Four of these hang a drone's spray tank, with the battery on top of it, between the landing legs. Each joins an 18 mm round aluminium leg, leaning 20° from upright, to a level ledge on the tank, where an M6 bolt comes up from below 28 mm inboard of the leg's axis; the leg has a tapped M3 hole on its outer side, 17 mm up the leg from the ledge's height. The ledge ends 13 mm outboard of the bolt, and the tank's wall rises 7 mm inboard of it. At full thrust each carries about 110 N downward, in vibration and spray, the tank must come off with hand tools, and the yearly need is 12,000.

The load acts 28 mm off the leg, so it tries to tip the bracket as well as slide it down: 110 × 28 = 3.1 N m. I spread this over a 32 mm long clamp, slit along one side and drawn shut by two M3 screws. A third M3 screw goes into the leg's tapped hole, so that the bracket cannot creep down if the clamp relaxes.

The foot lies level on the ledge, 3.5 mm thick. Two cheeks run from it up to the clamp and make a channel of it, which is far stiffer than a bare tongue. They stand 10.2 mm apart, so they also hold a 10 mm M6 nut from turning, and the bolt needs one tool from below.

PA6-GF30 is moulded with the parting along the leg. The bolt hole lies 20° off that direction, so it is drilled in a jig afterwards.

The part in OpenSCAD (millimetres):

```openscad
// Tank bracket. Its origin lies on the leg's axis, 0.9 mm up the leg from the ledge's height; z runs up the leg and y toward the tank, so the level foot is drawn tilted by 20 degrees.

$fn = 96;
eps = 0.01;

DRAFT = 0.6;  // degrees, on mouldings
M3_CLEAR = 3.4;
M3_NUT_TRAP = 5.7;
M3_HEAD_ROOM = 6.4;
M6_CLEAR = 6.6;
LEG_D = 18;
SPLAY = 20;
SKID_Y = 263;
CUSHION_D = 38;
SKID_Z = CUSHION_D / 2;
CLAMP_R = 12;
CLAMP_PLAY = 0.08;
SLIT = 1.6;
EAR_X = 13.5;
EAR_R = 4.5;
EAR_HALF = 3.5;
FOOT_T = 3.5;
BRACKET_AT = 234;
BRACKET_L = 32;
BRACKET_EARS = [7, 25];
BRACKET_SCREW = 16;
CHEEK_GAP = 10.2;
LEDGE_TOP = 238;
TANK_BOLT_Y = 155;
CLAMP_SEAT = CLAMP_R - 0.4;

// A convex outline extruded both ways from the mould's parting, with draft.
module parted(half) {
    hull() {
        linear_extrude(eps, center = true) children();
        for (side = [-1, 1])
            translate([0, 0, side * (half - eps / 2)])
                linear_extrude(eps, center = true)
                    offset(delta = -half * tan(DRAFT)) children();
    }
}

// A round core pin along -y, from y = -from to y = -to.
module pin(d, from, to, x, z) {
    translate([x, -from, z]) rotate([90, 0, 0]) cylinder(h = to - from, d = d);
}

// The level plane of the tank's ledge, with its origin at the tank bolt.
module bracket_foot() {
    dy = SKID_Y - TANK_BOLT_Y;
    dz = LEDGE_TOP - SKID_Z;
    translate([0, dy * cos(SPLAY) - dz * sin(SPLAY), dy * sin(SPLAY) + dz * cos(SPLAY) - BRACKET_AT])
        rotate([SPLAY, 0, 0]) children();
}

// The lobes of a slit clamp, on its -x side.
module clamp_ears(stations) {
    for (z = stations)
        translate([0, 0, z]) rotate([90, 0, 0])
            linear_extrude(2 * (EAR_HALF + 2), center = true) {
                translate([-EAR_X, 0]) circle(EAR_R);
                polygon([[-EAR_X, -EAR_R], [-5, -EAR_R - 0.3], [-5, EAR_R + 0.3], [-EAR_X, EAR_R]]);
            }
}

// The rooms of a clamp's screws and of the locating screws, on its outer side; and the nut traps, on its inner side.
module clamp_pins(ears, screws) {
    end = CLAMP_R + 1;
    for (z = ears) {
        pin(M3_CLEAR, -EAR_HALF - eps, EAR_HALF + eps, -EAR_X, z);
        pin(5.9, EAR_HALF, end, -EAR_X, z);
        translate([-EAR_X, end, z]) rotate([90, 0, 0]) rotate(30)
            cylinder(h = end - EAR_HALF, r = M3_NUT_TRAP / 2 / cos(30), $fn = 6);
    }
    for (z = screws) {
        pin(M3_CLEAR, 5, CLAMP_SEAT + eps, 0, z);
        pin(M3_HEAD_ROOM, CLAMP_SEAT, end, 0, z);
    }
}

module clamp_holes(ears, screws, slit_to) {
    wide = SLIT / 2 + 15 * tan(DRAFT);
    translate([0, 0, -5]) linear_extrude(slit_to + 5)
        polygon([[-5, -SLIT / 2], [-5, SLIT / 2], [-20, wide], [-20, -wide]]);
    clamp_pins(ears, screws);
}

// A slit clamp with a foot that lies on the tank's ledge; two cheeks stiffen the foot and keep the nut from turning.
module bracket_moulding() {
    difference() {
        union() {
            bracket_foot() difference() {
                rotate([90, 0, 90]) parted(7.6)
                    polygon([[-20, 0], [6, 0], [6, 8], [-10, 24], [-20, 24]]);
                translate([-CHEEK_GAP / 2, -21, FOOT_T]) cube([CHEEK_GAP, 31, 30 - FOOT_T]);
            }
            cylinder(h = BRACKET_L, r = CLAMP_R);
            clamp_ears(BRACKET_EARS);
        }
        translate([0, 0, -10]) cylinder(h = BRACKET_L + 10 + eps, d = LEG_D + 2 * CLAMP_PLAY);
        translate([0, 0, BRACKET_L - 1])
            cylinder(h = 1 + eps, r1 = (LEG_D + 1.5) / 2 - 1, r2 = (LEG_D + 1.5) / 2 + eps);
        clamp_holes(BRACKET_EARS, [BRACKET_SCREW], BRACKET_L + 5);
    }
}

difference() {
    bracket_moulding();
    bracket_foot() translate([0, 0, -eps]) cylinder(h = FOOT_T + 2 * eps, d = M6_CLEAR);
}
```
